The last link but one of a robot arm. It swings on one reducer and carries the next, whose axis crosses the first at right angles. Datum: the crossing; y along the swing axis, x toward the tool.

- Swing reducer: output face at y = −118 mm, looking toward +y, 180 in diameter, six M12 threads on 140. Its fixed case, 210 across, ends 8 mm behind that face.
- Tool reducer: seat at x = 158, spigot 210 × 8, eight M10 screws on 236, cable bore 60. Its input boss, 42 × 16, is at y = 110, with a 7 mm shaft seal behind it.
- Motor: axis at y = 110, flange at x = 113, pilot 110, four M8 screws on 145, 230 long, fitted from behind.
- Load: 100 kg, 540 mm out along x; 3.2 kN m peak about y.
- Every kilogram here loads the whole arm.
- 100 a year, no dies.

Two faces at right angles have to be joined stiffly and lightly. The housing is an open scoop: a floor across x for the tool reducer and its motor, and a high side for the swing reducer. The scoop's sides slope from one to the other. Being open, it needs no core, and the motor goes straight in from behind.

A356 is sand-cast, since 100 a year pay for a pattern but not for a die. Iron would weigh 2.6 times as much. The floor's seats get 4 mm of stock; on the side, whose face is drafted, it runs from 1 to 6 mm. All are milled.

The floor is 45 mm thick, the distance between reducer seat and motor flange. It holds M10 threads 24 mm deep and M8 threads 22 mm deep, as aluminium needs more than steel. A 42 mm bore, 24 mm deep, takes both boss and seal.

The side stands 6 mm past the output face, so a 180 mm recess centres it there and 2 mm remain to the fixed case. Under the M12 heads it is 22 mm thick.

Those heads alone are too small for aluminium. To hold 3.2 kN m by friction at 0.15, each of the six screws must clamp with 51 kN. Under an 18 mm head on a 13.5 mm hole that would be 460 MPa, and A356 yields near 200 even when hardened to T6, as this casting must be; as cast, it yields at about half that. So the counterbores are 26 mm wide, for hardened washers 24 mm across, which bring the pressure down to 165 MPa. The screws must be of class 10.9, as 8.8 clamps with only some 40 kN.

The model, in CadQuery:

```python
"""Wrist housing."""

import math
import cadquery as cq


def ring(d, count, first=0.5):
    """Spots on a bolt circle; first is the start, in pitches."""
    return [polar(d / 2, 360 * (k + first) / count) for k in range(count)]


def polar(r, degrees):
    return r * math.cos(math.radians(degrees)), r * math.sin(math.radians(degrees))


PITCH = {3: 0.5, 5: 0.8, 6: 1, 8: 1.25, 10: 1.5, 12: 1.75, 16: 2, 20: 2.5, 24: 3}
CORE = {3: 2.5, 5: 4.2, 6: 5, 8: 6.8, 10: 8.5, 12: 10.2, 16: 14, 20: 17.5, 24: 21}
CLEAR = {3: 3.2, 5: 5.5, 6: 6.6, 8: 9, 10: 11, 12: 13.5, 16: 17.5, 20: 22, 24: 26}
LEAD_IN = 1
WRIST = 240
STOCK, RECESS = 4, 6
HOLLOW_GEAR = dict(
    pilot=210, spigot=8, height=62, out=180, case_bolts=(236, 8, 10), out_bolts=(140, 6, 12), bore=60, offset=110, wall=45
)  # bolts: circle, count, thread
BEND_GEAR = dict(HOLLOW_GEAR, bore=0, offset=0)
WRIST_SERVO = dict(pilot=110, circle=145, bolt=8, shaft=22)
WRIST_SEAL = (32, 42, 24)
BEND_FACE = 118
TOOL_FLANGE_T = 20
TWIST_SEAT = WRIST - TOOL_FLANGE_T - HOLLOW_GEAR["height"]
WRIST_WALL = 22
CENTRE = [(0, 0)]


def wrap(work, circles, grow=0):
    """The wire of a band drawn round circles (x, y, r), given anticlockwise."""
    normals = [
        math.degrees(math.atan2(v - y, u - x) - math.acos((r - s) / math.hypot(u - x, v - y)))
        for (x, y, r), (u, v, s) in zip(circles, circles[1:] + circles[:1])
    ]
    for k, (x, y, r) in enumerate(circles):
        start, sweep = normals[k - 1], (normals[k] - normals[k - 1]) % 360
        arc = []
        for f in (0, 0.5, 1):
            dx, dy = polar(r + grow, start + sweep * f)
            arc.append((x + dx, y + dy))
        work = work.lineTo(*arc[0]) if k else work.moveTo(*arc[0])
        work = work.threePointArc(arc[1], arc[2])
    return work.close()


def pad(circles, root, tip, draft):
    """A cast boss or pocket along X: the circles hold at its root, and it narrows toward its tip."""
    shrink = abs(tip - root) * math.tan(math.radians(draft))
    base = wrap(cq.Workplane("YZ", origin=(root, 0, 0)), circles)
    return wrap(base.workplane(offset=tip - root), circles, -shrink).loft(ruled=True)


def bore(d, z0, z1, plane, spots=CENTRE):
    return cq.Workplane(plane).workplane(offset=z0).pushPoints(spots).circle(d / 2).extrude(z1 - z0)


def turned(points, plane, spots=CENTRE):
    """Revolves (r, z) points about the plane's normal."""
    solid = cq.Workplane("XZ").polyline(points).close().revolve(360, (0, 0, 0), (0, 1, 0)).val()
    return cq.Workplane(plane).pushPoints(spots).eachpoint(lambda spot: solid.moved(spot), useLocalCoordinates=True)


def tapped(size, depth, spots, plane):
    """Blind tapped holes below a plane, drilled three pitches deeper."""
    r, floor = CORE[size] / 2, depth + 3 * PITCH[size]
    return turned([(0, 0), (size / 2, 0), (size / 2, -depth), (r, -depth), (r, -floor), (0, -floor - 0.36 * r)], plane, spots)


def seat(d, depth, plane, spots=CENTRE):
    """A pilot recess below a plane, with its lead-in."""
    return turned([(0, 0), (d / 2 + LEAD_IN, 0), (d / 2, -LEAD_IN), (d / 2, -depth), (0, -depth)], plane, spots)


def wrist_casting():
    """A scoop: its floor carries the tool reducer and its motor, its high side goes on the swing reducer's output."""
    side, floor = -BEND_FACE - RECESS - 5.8, TWIST_SEAT - HOLLOW_GEAR["wall"] - STOCK
    rim = [(side + 40, -108, 40), (40, -78, 65), (160, -50, 45), (160, 50, 45), (40, 78, 65), (side + 40, 108, 40)]
    room = [(side + 65, -98, 25), (40, -68, 50), (158, -48, 26), (158, 48, 26), (40, 68, 50), (side + 65, 98, 25)]
    scoop = (
        cq.Workplane("XY")
        .polyline([(floor - 6, 220), (floor - 6, 0), (55, -84), (-130, -88), (-130, 220)])
        .close()
        .extrude(170, both=True)
        .edges(cq.selectors.NearestToPointSelector((floor - 6, 0, 0)))
        .fillet(30)
        .edges(cq.selectors.NearestToPointSelector((55, -84, 0)))
        .fillet(40)
    )
    sweep = wrap(cq.Workplane("XZ", origin=(0, 220, 0)), [(0, 0, 104), (260, 0, 205)]).extrude(360)
    return (
        pad(rim, TWIST_SEAT + STOCK, -110, 1)
        .cut(pad(room, floor, -120, -1))
        .cut(scoop)
        .intersect(sweep)
    )


front = cq.Plane((TWIST_SEAT, 0, 0), (0, 1, 0), (1, 0, 0))
side = cq.Plane((0, -BEND_FACE, 0), (-1, 0, 0), (0, 1, 0))
recess = cq.Plane((0, -BEND_FACE - RECESS, 0), (1, 0, 0), (0, -1, 0))
motor = cq.Plane((TWIST_SEAT - HOLLOW_GEAR["wall"], HOLLOW_GEAR["offset"], 0), (0, -1, 0), (-1, 0, 0))

machined = cq.Workplane("XY", origin=(-150, -BEND_FACE - RECESS, -200)).box(
    TWIST_SEAT + 150, 250 + BEND_FACE + RECESS, 400, centered=False
)
part = wrist_casting().intersect(machined)

# Pilot and screw holes for the swing reducer's output
circle, count, size = BEND_GEAR["out_bolts"]
part = (
    part.cut(seat(BEND_GEAR["out"], RECESS, recess))
    .cut(bore(CLEAR[size], 0, WRIST_WALL, side, ring(circle, count)))
    .cut(bore(26, WRIST_WALL, 60, side, ring(circle, count)))  # for hardened washers, 24 across
)

# Pilot and tapped holes for the tool reducer's case
circle, count, size = HOLLOW_GEAR["case_bolts"]
part = (
    part.cut(seat(HOLLOW_GEAR["pilot"], HOLLOW_GEAR["spigot"] + 1, front))
    .cut(tapped(size, 24, ring(circle, count), front))
    .cut(bore(HOLLOW_GEAR["bore"], -60, 0, front))
    .cut(seat(*WRIST_SEAL[1:], front, [(HOLLOW_GEAR["offset"], 0)]))
)

# The motor's seat
part = (
    part.cut(bore(176, 0, 12, motor))
    .cut(seat(WRIST_SERVO["pilot"], 6, motor))
    .cut(bore(WRIST_SERVO["shaft"] + 15, -HOLLOW_GEAR["wall"], 0, motor))
    .cut(tapped(WRIST_SERVO["bolt"], 22, ring(WRIST_SERVO["circle"], 4), motor))
)

result = part
```
